- Catches meltwater in a refrigerator's machine room, where a fan's warm air dries it up. It must hold 0.5 L, a day's water.
- Datum: the steel base plate, at a point midway between two drain hoses. The hoses are 18 mm wide, stand side by side with their centres 24 mm apart, and end 56 mm above the plate.
- Room from the datum: 74 mm toward the compressor, 82 mm toward the fan, 31 mm to the rear cover and 185 mm forward.
- It must not shift or rattle when the refrigerator is moved. It is fixed before the compressor goes in, and reached from above.
- Water and air up to about 60 °C.
- 60,000 a year.

Drying needs a wide surface, so the pan fills most of the width between compressor and fan: 130 × 136 mm at the top. It is 45 mm high, which leaves 11 mm under the hoses for air to pass. Inside it holds about 0.69 L, enough for a day's water with some left over.

The hoses hang near its rear edge, and both end fully over the opening.

I mould it in polypropylene with 30 % glass fibre; it stands warm water for years and stays stiff when warm. Walls and floor are 2 mm, with 2° of draft and 12 mm corners.

A tab at floor level, on the front side where there is room, takes one screw from above through a 4.5 mm hole. It sticks out under the wall, so a slide in the mould forms its upper side. The screw stays outside the water, and the pan has no hole that could leak.

The model, in OpenSCAD:

```openscad
/*
Evaporation pan.

The origin lies on the base plate, 48 mm forward of the datum between the hoses and 3 mm toward the fan.
X points to the fan, Y to the rear cover.
*/

$fn = 96;

height = 45;
base = 2;       // thickness of the floor and the tab
draft = 2;      // degrees
hole_d = 4.5;
eps = 0.01;

// A drafted block that narrows downwards, with corners r; x, y and r are those of its top.
// over carries the drafted walls on above the top.
module tub(x, y, zs, r, draft, over = 0) {
    h = zs[1] - zs[0];
    inset = h * tan(draft);
    hull()
        for (sx = [-1, 1], sy = [-1, 1])
            translate([sx * (x / 2 - r), sy * (y / 2 - r), zs[0]])
                cylinder(h = h + over, r1 = r - inset, r2 = r + over * tan(draft));
}

module pan() {
    difference() {
        union() {
            tub(130, 136, [0, height], 12, draft);
            translate([-10, -86, 0]) cube([20, 26, base]);
        }
        tub(126, 132, [base, height], 10, draft, over = eps);
        translate([0, -78, -eps]) cylinder(h = base + 2 * eps, d = hole_d);
    }
}

pan();
```
